In a cart's wheel suspension, a coil spring stands round a fixed M8 rod and pushes down on a swinging arm. A nut on the rod sets the preload. Something has to pass the force from the spring's top to the nut and keep the spring off the rod. That is this part.

- Spring: 25 mm outside, 18 mm inside, closed ends, wire 3.5 mm.
- Force: 371 N at rest, up to about 430 N when the wheel rises. The spring's lower end tilts by 3.5° either way.
- Rod: M8, threaded all along.
- Nut: 13 mm across flats, turned with the spring loaded.
- Free space: 25 mm all round the rod's axis.
- Dry indoor use; 300 a year.

The spring needs a flat face and a centre, and the rod needs a guide, so the cap is a flange with a spigot.

The spigot is 17.5 mm across in an 18 mm spring. It reaches 8 mm down, past the first two turns of wire, so the tilting lower end can't push the top sideways onto the rod. A 1 mm chamfer leads it in. The flange is 28 mm across, which covers the whole coil, and 4 mm thick.

The bore is 8.4 mm, so the cap slides down over the thread as the nut is tightened. The nut's chamfered face may be only 11.6 mm across, which leaves about 50 mm² round the bore. There 430 N is 8.6 MPa, so 6061 bar will do. It is drilled, turned and parted off in one chucking, which keeps bore and spigot on one axis.

The part in build123d (millimetres):

```python
"""Spring cap. Centres the spring on its rod; the nut above it sets the wheel's load."""

from build123d import *

LEAD_IN = 0.5
CAP_D, CAP_T, CAP_SPIGOT, CAP_SPIGOT_L, CAP_BORE = 28, 4, 17.5, 8, 8.4


def turned(points):
    """Revolves an outline of (radius, z) about z."""
    with BuildSketch(Plane.XZ) as section:
        Polygon(*points, align=None)
    revolve(section.sketch, Axis.Z)


with BuildPart() as cap:
    turned([(CAP_BORE / 2, CAP_T), (CAP_D / 2, CAP_T), (CAP_D / 2, 0), (CAP_SPIGOT / 2, 0), (CAP_SPIGOT / 2, 2 * LEAD_IN - CAP_SPIGOT_L),
            (CAP_SPIGOT / 2 - 2 * LEAD_IN, -CAP_SPIGOT_L), (CAP_BORE / 2, -CAP_SPIGOT_L)])

result = cap.part
```
